This arm carries a small track that swings to lift a robot over steps. 80 a year; mud and frost.

Datum: drive shaft axis, x to the tip, z outward from the track's middle.
- Shaft: 20 mm, ends at z = 7.5 with an M6 thread, whose screw bears on a 27 × 2 mm washer; two opposite 6 × 6 × 32 keys, middle z = -9.5. Around it is a fixed recess of 33.5 mm from z = -27.5 to -14.
- The track's drive wheel, of radius 70, turns about the shaft up to z = 7.
- Tip axle: 10 mm, x = 225, adjustable by -4/+5 mm; its spacers bear at z = ±7.
- Roller: bearing 6900 at (102, -31.9), from z = 10 to 16, held by an M5 screw.
- Two slide rails on edges tangent to radius 55 at the shaft and 18.5 at the tip; their webs bear at z = 0, with M3 at (95.1, ±35.9) and (174, ±22.9).
- Stay inside z = 19.
- Worst load: 85 N m through one arm.

The drive wheel blocks the middle plane near the shaft, but tip and rails need the arm there. So it is cranked: an outer plate from z = 10 to 18 passes the wheel, steps inward at x = 72 to 79, and goes on as a 3 mm blade. A tapering rib stiffens the blade against side knocks.

It is milled from both sides in 7075. The plate is hollowed to a 1.6 mm skin.

Outside its keyways the hub is a ring of 32 × 25.6 mm, on which 85 N m puts 85,000 × 16 / 60,800 = 22 MPa of shear. The weakest ring is where the hub meets the plate, round the washer's 28 mm recess: 32 × 28 mm, with 85,000 × 16 / 42,600 = 32 MPa. 7075-T6 yields in shear at about 290 MPa, so both hold.

The 32 mm hub fits the recess with 0.75 mm all round. Its two keyways are broached, and a ledge at the bore's end lets the M6 screw clamp it to the shaft.

The tip is a 14 mm thick fork, open outward, so the axle slides; an M4 set screw pushes it. The roller's pin is milled in one with the arm.

The part in CadQuery (millimetres):

```python
"""Flipper arm right. Here z starts at the robot's middle plane, so the track's middle is at z = 253."""

from math import asin, cos, radians, sin, tan
import cadquery as cq

SIDE_SKIN = 1.6
SPROCKET_R = 70
SPACER_T = 3
AXLE_D = 10
AXLE_SHOULDER = 13.5
WHEEL_BEARING_W = 6
SHAFT_D = 20
SHAFT_END = 260.5
ARM_HUB_D = 32
ARM_HUB_Y = 226
KEY_W = 6
KEY_DEPTH = (3.5, 2.8)
FLIPPER_L = 225
FLIPPER_R = SPROCKET_R
TIP_R = 33.5
ROLLER_R = 22
ROLLER_X = 102
BELT_Y = 253
BELT_LUG_W = 14
FLIPPER_FACE, FLIPPER_PLATE, BLADE_Y, BLADE_INSET, FLIPPER_BEVEL = 271, 263, (253, 256), 15, 1.5
IDLER_SEAT = BELT_LUG_W / 2 + SPACER_T
IDLER_END = IDLER_SEAT + WHEEL_BEARING_W
TIP_PAD, TIP_TRAVEL, JACK_Y = (FLIPPER_L - 18, FLIPPER_L + 13, 9), (4, 5), 249.5  # the tip axle slides in and out in a fork
SLIDE_AT = 128
SLIDE_SCREWS = [(-40, -4.2), (40, -4.2)]
FLIPPER_TAPER = asin((FLIPPER_R - TIP_R) / FLIPPER_L)
ROLLER_OFF = (FLIPPER_R - ROLLER_R - ROLLER_X * sin(FLIPPER_TAPER)) / cos(FLIPPER_TAPER)
PITCH = {2: 0.4, 2.5: 0.45, 3: 0.5, 4: 0.7, 5: 0.8, 6: 1, 8: 1.25}
KEY_ROOF = SHAFT_D / 2 + KEY_DEPTH[1]

hub_r, step, flank, tip_r = FLIPPER_R - BLADE_INSET, (72, 79), 30, TIP_R - BLADE_INSET
(low, high), (root, end, half) = BLADE_Y, TIP_PAD
s, c = sin(FLIPPER_TAPER), cos(FLIPPER_TAPER)


def level(z):
    return cq.Workplane("XY", origin=(0, 0, z))


def edge_y(x, r=hub_r):
    """Half the arm's width at x, for a hub of radius r."""
    return (r - x * s) / c


def hub_end(r, x, z, height):
    """The round end of the arm, cut off straight at x."""
    return (
        level(z)
        .moveTo(x, -edge_y(x, r))
        .lineTo(r * s, -r * c)
        .threePointArc((-r, 0), (r * s, r * c))
        .lineTo(x, edge_y(x, r))
        .close()
        .extrude(height)
    )


def turned(points, at=(0, 0, 0)):
    """A round tool from its (radius, z) profile."""
    return cq.Workplane("XZ", origin=at).polyline(points).close().revolve(360, (0, 0), (0, 1))


def rib(k):
    return [(-6, high), (-6, high + k * (FLIPPER_FACE - high)), (2, high + k * (FLIPPER_FACE - high)), (2 + k * flank, high)]


# Hub plate, hollowed from below
plate = (
    hub_end(hub_r, step[1], FLIPPER_PLATE, FLIPPER_FACE - FLIPPER_PLATE)
    .faces(">Z")
    .edges("not >X")
    .chamfer(FLIPPER_BEVEL)
)
depth = FLIPPER_FACE - SIDE_SKIN - FLIPPER_PLATE
hollow = (
    hub_end(hub_r - 3, step[0] - 4, FLIPPER_PLATE, depth)
    .cut(level(FLIPPER_PLATE).center(50, 0).slot2D(100 + 34, 34).extrude(depth))
    .edges("|Z and >X")
    .fillet(6)
)
middle = (
    level(FLIPPER_PLATE)
    .center((19 + step[0] - 4) / 2, 0)
    .rect(step[0] - 4 - 19, 24)
    .extrude(depth)
    .edges("|Z")
    .fillet(6)
)
plate = plate.cut(hollow).cut(middle)

# Step down to the blade
wall = (
    level(low)
    .polyline([
        (step[0], -edge_y(step[0])),
        (step[1], -edge_y(step[1])),
        (step[1], edge_y(step[1])),
        (step[0], edge_y(step[0])),
    ])
    .close()
    .extrude(FLIPPER_PLATE - low)
)
blade = (
    level(low)
    .moveTo(step[0], -edge_y(step[0]))
    .lineTo(FLIPPER_L + tip_r * s, -tip_r * c)
    .threePointArc((FLIPPER_L + tip_r, 0), (FLIPPER_L + tip_r * s, tip_r * c))
    .lineTo(step[0], edge_y(step[0]))
    .close()
    .extrude(high - low)
)
spine = (
    cq.Workplane("YZ", origin=(step[1], 0, 0))
    .polyline(rib(1))
    .close()
    .workplane(offset=FLIPPER_L - TIP_R - 2 - step[1])
    .polyline(rib(0.1))
    .close()
    .loft(ruled=True)
)
hub = level(ARM_HUB_Y).circle(ARM_HUB_D / 2).extrude(FLIPPER_PLATE - ARM_HUB_Y)
tip_pad = (
    level(BELT_Y - BELT_LUG_W / 2)
    .center((root + end) / 2, 0)
    .rect(end - root, 2 * half)
    .extrude(BELT_LUG_W)
    .edges("|Z")
    .fillet(2)
)
arm = plate.union(wall).union(blade).union(spine).union(hub).union(tip_pad)

# Fork for the tip axle, and its jack screw
fork = (FLIPPER_L - TIP_TRAVEL[0], FLIPPER_L + TIP_R)
arm = arm.cut(
    level(ARM_HUB_Y)
    .center(sum(fork) / 2, 0)
    .slot2D(fork[1] - fork[0] + AXLE_D + 0.1, AXLE_D + 0.1)
    .extrude(FLIPPER_PLATE - ARM_HUB_Y)
)
arm = arm.cut(cq.Workplane("YZ", origin=(root, 0, JACK_Y)).circle(2).extrude(FLIPPER_L - root))

# Roller axle
arm = arm.union(
    turned(
        [
            (0, 0),
            (AXLE_SHOULDER / 2, 0),
            (AXLE_SHOULDER / 2, IDLER_SEAT),
            (AXLE_D / 2, IDLER_SEAT),
            (AXLE_D / 2, IDLER_END - 0.4),
            (AXLE_D / 2 - 0.4, IDLER_END),
            (0, IDLER_END),
        ],
        (ROLLER_X, -ROLLER_OFF, BELT_Y),
    )
)

# Shaft bore; the end screw clamps this ledge to the shaft
arm = arm.cut(
    turned([
        (0, ARM_HUB_Y),
        (SHAFT_D / 2 + 0.4, ARM_HUB_Y),
        (SHAFT_D / 2, ARM_HUB_Y + 0.4),
        (SHAFT_D / 2, SHAFT_END),
        (8, SHAFT_END),
        (8, FLIPPER_PLATE),
        (14, FLIPPER_PLATE),
        (14, FLIPPER_FACE - 1.5),
        (15.5, FLIPPER_FACE),
        (0, FLIPPER_FACE),
    ])
)
arm = arm.cut(level(ARM_HUB_Y).rect(2 * KEY_ROOF, KEY_W).extrude(FLIPPER_PLATE - ARM_HUB_Y))  # DIN 6885, two of 6 x 6

# A blind M5 thread; the tap drill goes 3 pitches further
core, drill_end = 5 - PITCH[5], 10.5 + 3 * PITCH[5]
arm = arm.cut(
    turned(
        [
            (0, 0),
            (2.5, 0),
            (2.5, -10.5),
            (core / 2, -10.5),
            (core / 2, -drill_end),
            (0, -drill_end - core / 2 * tan(radians(20))),
        ],
        (ROLLER_X, -ROLLER_OFF, BELT_Y + IDLER_END),
    )
)

# Screws of the slide rails, along both edges of the blade
screws = [
    ((SLIDE_AT + u) * c + (hub_r + v) * s, side * ((hub_r + v) * c - (SLIDE_AT + u) * s))
    for side in (-1, 1)
    for u, v in SLIDE_SCREWS
]
arm = arm.cut(level(low).pushPoints(screws).circle(1.5).extrude(high - low))

result = arm
```
